The height link of a bonding head rocks 2.9° on a fixed steel axle. Its two 688 ball bearings, 8 x 16 x 5 mm, must run without play, as play would show in the tool's height. This part goes between their inner rings.

- Axle: 7.99 mm in diameter. The inner rings slide on it.
- The outer rings are held 6 mm apart by a sleeve with a 14 mm bore.
- A wave washer pushes the inner rings toward each other with 30 N. The whole 30 N must pass through the balls.
- Taking up the bearings' play brings the inner rings about 0.1 mm closer together.
- A blow along the axle must not drive the rings much further.
- The inner rings are about 10.6 mm across at their faces.
- Dry, clean indoor air; 200 pieces a year.

This spacer must normally carry nothing. The outer rings stand 6 mm apart. With a spacer of 6 mm the washer's 30 N would run from one inner ring to the other through the brass, and the balls would stay loose.

I make it 5.8 mm long. The preload brings the rings to about 5.9 mm, and 0.1 mm remains free. A blow along the axle goes through the balls first. To close that gap it must squeeze each bearing by another 0.05 mm, which takes some kilonewtons, far above a 688's static rating of about 0.6 kN. So the spacer keeps the rings from going more than 0.1 mm further, but it doesn't save the balls from dents.

- **Bore 8.1 mm:** slides on the 7.99 mm axle with 0.11 mm of play.
- **Outside 10.5 mm:** stays within the inner rings' faces, and 1.75 mm clear of the sleeve round it.

It is turned from brass bar and faced to length, the one size that needs care. Brass cuts cleanly, doesn't rust and won't score the axle.

The part in OpenSCAD (millimetres):

```openscad
// Link spacer.

$fn = 96;

LINK_BEARINGS = [-33, -22];
PRELOAD_GAP = 0.2;  // the pivot's inner spacers are this much shorter than its sleeves: the preload takes up 0.1, and they only stop a blow
eps = 0.01;

// A washer, spacer, bearing ring, pin, disc or the room of a coil spring.
module ring(bore, d, length) {
    difference() {
        cylinder(d = d, h = length);
        translate([0, 0, -eps])
            cylinder(d = bore, h = length + 2 * eps);
    }
}

seats = LINK_BEARINGS;
short = PRELOAD_GAP;

ring(8.1, 10.5, seats[1] - seats[0] - 5 - short);
```
